- Left front upright of a folding step ladder. It leans back 17.5° from the vertical. Heights are along its axis from the floor.
- Two 9 mm tread rods enter from the inner side at 286 and 580 mm. Each ends 36.6 mm in from the inner face and is tapped M6. The treads fold up beside this face, so nothing may stand proud where they pass.
- A hinge bracket sits on the back, with holes for 4.8 mm fasteners at 798 and 774 mm.
- A handrail corner plugs into the top and seats at 1,087 mm, with a 4.1 mm hole at 1,064 mm on the outer side.
- A foot with a 5 mm sole pushes on below, with a 4.1 mm hole at 20 mm on the inner side. Corner and foot are shaped to suit.
- Loads: 1,700 N from a rod on the inner wall; fore-and-aft bending of about 100 N·m near the upper rod.
- Folded, the rear leg lies 12 mm behind it. Indoor use, damp at times. 60,000 a year.

The upright must be light, stiff fore and aft, and thin when folded. A closed 6063-T6 extrusion does that: 38 mm wide, 20 mm deep, with 1.2 mm faces and 1.4 mm sides. Its section modulus is about 900 mm³, so 100 N·m gives about 110 MPa, against a yield of at least 170.

The width follows from the rods: 36.6 mm plus the outer wall. The inner wall has 9.1 mm holes for 9 mm rods, and 1,700 / (9 × 1.4) = 135 MPa in bearing. The outer wall has only 6.2 mm holes, so an M6 screw clamps each rod's end against it.

The other holes go through one wall each, for blind rivets, as the tube's inside can't be reached. The lower end is mitred parallel to the floor, 5 mm above it, to stand flat in the foot. Two shallow grooves run along each narrow side. The tube is sawn, drilled in a jig and anodised.

The part in CadQuery (millimetres):

```python
"""Left rail."""

import cadquery as cq

LEFT = -1
TUBE_W, TUBE_D, TUBE_R = 38, 20, 2
FACE_WALL, SIDE_WALL = 1.2, 1.4
LINE_PITCH, LINE_W, LINE_DEEP = 13, 1.2, 0.3  # two grooves along each narrow side
RAIL_LEAN = -17.5
STEP_AT, PITCH = 286, 294
PLATFORM_AT = STEP_AT + PITCH
HINGE_AT = 798
HANDRAIL_AT = 1094
CORNER_SEAT = 7
CORNER_RIVET = 30
BRACKET_RIVETS = (0, -24)
ROD_HOLE = 9.1
RIVET_HOLE = 4.1
BIG_RIVET_HOLE = 4.9
ROD_SCREW_HOLE = 6.2
SOLE = 5
FOOT_RIVET = 15
FOOT_H = 35


def floor(lean):
    """The floor as a leaning tube sees it."""
    return cq.Workplane("XY").transformed(rotate=(0, -lean, 0))


def facing(at, way):
    """The place of a fastener whose head looks this way."""
    return cq.Workplane(cq.Plane(origin=at, normal=way))


def rounded_bar(depth, width, radius, length):
    return cq.Workplane("XY").rect(depth, width).extrude(length).edges("|Z").fillet(radius)


def side_hole(side, station, d, depth=2 * SIDE_WALL):
    """A hole in a tube's narrow side: its mouth, the way that this looks, diameter and depth."""
    return (0, side * TUBE_W / 2, station), (0, side, 0), d, depth


def rail_holes(side):
    return [
        *(side_hole(-side, at, ROD_HOLE, 6) for at in (STEP_AT, PLATFORM_AT)),
        *(side_hole(side, at, ROD_SCREW_HOLE, 4) for at in (STEP_AT, PLATFORM_AT)),
        side_hole(side, HANDRAIL_AT - CORNER_RIVET, RIVET_HOLE),
        side_hole(-side, FOOT_H - FOOT_RIVET, RIVET_HOLE),
        *(((-TUBE_D / 2, 0, HINGE_AT + at), (-1, 0, 0), BIG_RIVET_HOLE, 4) for at in BRACKET_RIVETS),
    ]


side = LEFT
top = HANDRAIL_AT - CORNER_SEAT
lean = RAIL_LEAN
holes = rail_holes(side)

bore = rounded_bar(TUBE_D - 2 * FACE_WALL, TUBE_W - 2 * SIDE_WALL, TUBE_R - FACE_WALL, top)
lines = (
    cq.Workplane("XY")
    .rarray(LINE_PITCH, TUBE_W, 2, 2)
    .rect(LINE_W, 2 * LINE_DEEP)
    .extrude(top)
)
below_floor = floor(lean).workplane(offset=SOLE).rect(2 * TUBE_W, 2 * TUBE_W).extrude(-TUBE_W)

tube = rounded_bar(TUBE_D, TUBE_W, TUBE_R, top).cut(bore).cut(lines).cut(below_floor)
for at, way, d, depth in holes:
    tube = tube.cut(facing(at, way).circle(d / 2).extrude(-depth))

result = tube
```
